Two cameras a robot, each in its own closed housing, need something to sit on: 200 pieces a year. Datum is the tilt axis and the outer face of an upright plate, outward positive.

The plate has two M4 threads, 36 apart and 47 below the axis. A nut on the axis, up to 35 across, stands 10 out from it. The camera's underside is 30 below the axis; it is 44 wide, from 24 to 68 out, and has two M3 threads 36 apart along the viewing direction, at 46 out. The heavier camera weighs 260 g. The housing's floor is about 60 below the axis at the plate. Take shocks of 10 g. At rest the picture mustn't roll by more than a fifth of a degree, and the camera should be screwed on before it all goes into place.

A shelf and a leg do this, so it is one piece of 2 mm sheet with one bend. It is dry inside the housing, and 5052 needs no coating.

The shelf's top is 30 below the axis, which passes under the nut, and it runs 68 out to the camera's far edge. The leg points down, 26 long, so its M4 holes lie below the shelf where a key reaches them with the camera already on. It ends 56 below the axis, clear of the floor.

Both are 56 wide. A 10 g shock is 25.5 N, 44 from the leg: 1,120 N mm over 37 mm³ gives 30 MPa. At rest the shelf bends by 2.55 × 44² / (2 × 70,000 × 37) = 0.001 rad and the leg by 2.55 × 44 × 16 / (70,000 × 37) = 0.0007, together 0.1 degrees. Holes of 4.5 and 3.4 leave room to square the camera up in pan and tilt, but not in roll. That hangs on the bend, which a press brake holds only to about a degree, five times what is allowed. So each bracket is set by hand after bending, with its leg screwed to a square block, until the shelf's far edge stands 0 to 0.2 higher than square to the leg. That is 0 to 0.17 degrees, of which the camera's weight takes back 0.1, so the picture stays within 0.1 degrees of level. The program draws the shelf square to the leg, and notes the setting there.

CAD program (FreeCAD, mm):

```python
"""Camera bracket. The tilt axis is at z = 0 and the plate's outer face at x = 74; y runs along the viewing direction."""

import math
import FreeCAD as App
import Part
from FreeCAD import Vector

CLEAR = {2: 2.4, 3: 3.4, 4: 4.5, 5: 5.5, 6: 6.6}  # ISO 273 clearance holes
SHEET, BEND_R = 2, 2
POD_X = (66, 165)
POD_PLATE_T = 8
WINDOW_X = 120
SHELF_Z, SHELF_X, SHELF_Y, SHELF_LEG = -30, 142, 28, 26  # camera bracket
SHELF_SCREWS, CAMERA_SCREWS = [(-18, -47), (18, -47)], [(WINDOW_X, -18), (WINDOW_X, 18)]


def bend(centre, r):
    """The quarter arc of the bend, from the shelf round to the leg."""
    d = r * math.sqrt(0.5)
    return Part.Arc(centre + Vector(0, 0, r), centre + Vector(-d, 0, d), centre + Vector(-r, 0, 0)).toShape()


def line(a, b):
    return Part.LineSegment(a, b).toShape()


x = POD_X[0] + POD_PLATE_T
end_z = SHELF_Z - SHELF_LEG
outer_r = BEND_R + SHEET
centre = Vector(x + outer_r, -SHELF_Y, SHELF_Z - outer_r)

# drawn square; after bending, each is set by hand until the shelf's far edge stands 0 to 0.2 higher than square to the leg
shelf_top = Vector(SHELF_X, -SHELF_Y, SHELF_Z)
shelf_bottom = Vector(SHELF_X, -SHELF_Y, SHELF_Z - SHEET)
leg_outer = Vector(x, -SHELF_Y, end_z)
leg_inner = Vector(x + SHEET, -SHELF_Y, end_z)
section = Part.Wire([
    line(shelf_top, centre + Vector(0, 0, outer_r)),
    bend(centre, outer_r),
    line(centre + Vector(-outer_r, 0, 0), leg_outer),
    line(leg_outer, leg_inner),
    line(leg_inner, centre + Vector(-BEND_R, 0, 0)),
    bend(centre, BEND_R),
    line(centre + Vector(0, 0, BEND_R), shelf_bottom),
    line(shelf_bottom, shelf_top),
])
bracket = Part.Face(section).extrude(Vector(0, 2 * SHELF_Y, 0))

holes = [Part.makeCylinder(CLEAR[4] / 2, SHEET, Vector(x, y, z), Vector(1, 0, 0)) for y, z in SHELF_SCREWS]
holes += [Part.makeCylinder(CLEAR[3] / 2, SHEET, Vector(px, py, SHELF_Z), Vector(0, 0, -1)) for px, py in CAMERA_SCREWS]
bracket = bracket.cut(holes)

result = bracket
Part.show(result)
```
